To keep condensate off the covers of four microplates, a warm surface must hang above them inside the lid of a shaker incubator and reach 70 °C within 20 minutes from a 40 W heater mat, 224 x 148 mm, bonded to its back. From the middle of the group, the microplates extend to x ±135 and y ±95 mm, the lid offers bosses for 2.9 mm countersunk screws at (±126, ±95), and an M4 screw at the centre holds the temperature sensor. The lid's walls leave x ±143.1 and y -122.6 to 110, with corners of radius 31.6, the tallest labware ends 7 mm below, and the surface is wiped with 70% ethanol; 2,000 a year.

The heater is smaller than the area it must warm, so the plate has to carry heat sideways, 25 to 34 mm past the mat's sides. Aluminium does that in 2 mm of thickness. The plate is laser cut from 5052 sheet and anodised black, which makes it radiate well toward the covers and protects it when wiped.

At 275 x 216 mm it reaches past all four microplates on every side and stays about 2 mm or more inside the lid's walls. The corners have a radius of 14 mm and clear the lid's round corners by about 5 mm; square ones would leave only 0.5.

It weighs 0.32 kg, so by itself it warms from 20 to 70 °C in 0.32 x 900 x 50 / 40 = 360 s. Foam, lid and losses come on top, but 20 minutes leave room for them.

The four screw holes are countersunk from below, 5.6 mm wide, so those heads don't hang over the labware. The sensor's screw passes a plain 4.5 mm hole.

The part in CadQuery (millimetres):

```python
"""Lid plate, drawn upside down: the face at z = 0 looks down on the microplates, the heater's side is z = -2."""

import cadquery as cq

LID_PLATE = (275, 216, 2)
LID_SCREWS = [(x, y) for y in (-95, 95) for x in (-126, 126)]
LID_PLATE_R = 14
M4_CLEAR = 4.5
TAPPING_CLEAR = 3.2
TAPPING_SINK = 5.6

plate = (
    cq.Workplane("XY")
    .rect(*LID_PLATE[:2])
    .extrude(-LID_PLATE[2])
    .edges("|Z")
    .fillet(LID_PLATE_R)
    .faces(">Z")
    .workplane(origin=(0, 0, 0))
    .hole(M4_CLEAR)
    .pushPoints(LID_SCREWS)
    .cskHole(TAPPING_CLEAR, TAPPING_SINK, 90)
)

result = plate
```
